This shaft carries steering from a handlebar down through a column to the twin rear wheel of a hand-pushed machine. Measured up from its lower end, it is butt welded at 0 to a turned post with a 35 mm neck and a 24.8 mm spigot, turns in a 35 mm plain bush from 890 to 906 mm, and carries a 35 mm bore handlebar hub from 915 to 1029 mm. Two M10 bolts cross the hub at 944 and 1004 mm. When one rear wheel rides over a bump, the shaft's foot is bent with up to 190 N m. The machine works on building sites, and 40 shafts are needed a year.

Bending at the foot sets the section. A 35 x 5 tube has a modulus of 3,110 mm³, so 190 N m gives 61 MPa, which S355 carries easily. Its 25 mm bore also takes the post's spigot, which lines the two up for welding. A solid bar would weigh about twice as much and need boring for that spigot.

The tube is sawn to 1029.2 mm. Only the top 150 mm is turned and ground, to 34.85 mm, so that it runs freely in the bush and slips into the hub. That length starts 11 mm below the bush. Two 10.2 mm cross holes take the hub's bolts, which carry the steering torque positively. The ground length is masked when the rest is painted.

The model, in build123d:

```python
"""Steering shaft."""

from build123d import *

COLUMN_Z0 = 335
COLUMN_Z1 = 1220
UNIT_Z = 51.2
FOOT_H = 15
FOOT_Z = COLUMN_Z0 - FOOT_H
POST_SEAT = 52
POST_NECK = 10
POST_Z1 = FOOT_Z - UNIT_Z
SHAFT_D, SHAFT_WALL, STEM_TOP = 35, 5, 1360  # one rear wheel on a bump bends it with 190 N m, 61 MPa
SHAFT_Z0 = POST_Z1 + POST_SEAT + POST_NECK
SHAFT_JOURNAL, SHAFT_JOURNAL_Z = SHAFT_D - 0.15, COLUMN_Z1 - 10  # ground from there up
STEM_BOLTS = (1275, 1335)
X, Y, Z = (1, 0, 0), (0, 1, 0), (0, 0, 1)


def half_section(corners):
    """What is revolved about z: corners (r, z) or (r, z, chamfer)."""
    with BuildSketch(Plane.XZ) as sketch:
        Polygon(*[c[:2] for c in corners], align=None)
        for r, z, length in (c for c in corners if len(c) > 2):
            chamfer(sketch.vertices().sort_by_distance((r, z, 0))[0], length)
    return sketch.sketch


def aim(point, way):
    """A place at point whose z points along way."""
    return Location(Plane(origin=point, z_dir=way, x_dir=Y if abs(way[0]) > 0.9 else X))


def holes(diameter, *spots, way=Z):
    """Through holes; a tapped one is drawn at its thread's major diameter."""
    with Locations(*[aim(spot, way) for spot in spots]):
        Hole(diameter / 2)


bore, step, top = SHAFT_D / 2 - SHAFT_WALL, SHAFT_JOURNAL_Z - SHAFT_Z0, STEM_TOP - SHAFT_Z0
with BuildPart() as shaft:
    revolve(half_section([(bore, 0), (SHAFT_D / 2, 0), (SHAFT_D / 2, step), (SHAFT_JOURNAL / 2, step), (SHAFT_JOURNAL / 2, top), (bore, top)]), Axis.Z)
    holes(10.2, *[(0, 0, z - SHAFT_Z0) for z in STEM_BOLTS], way=X)

result = shaft.part
```
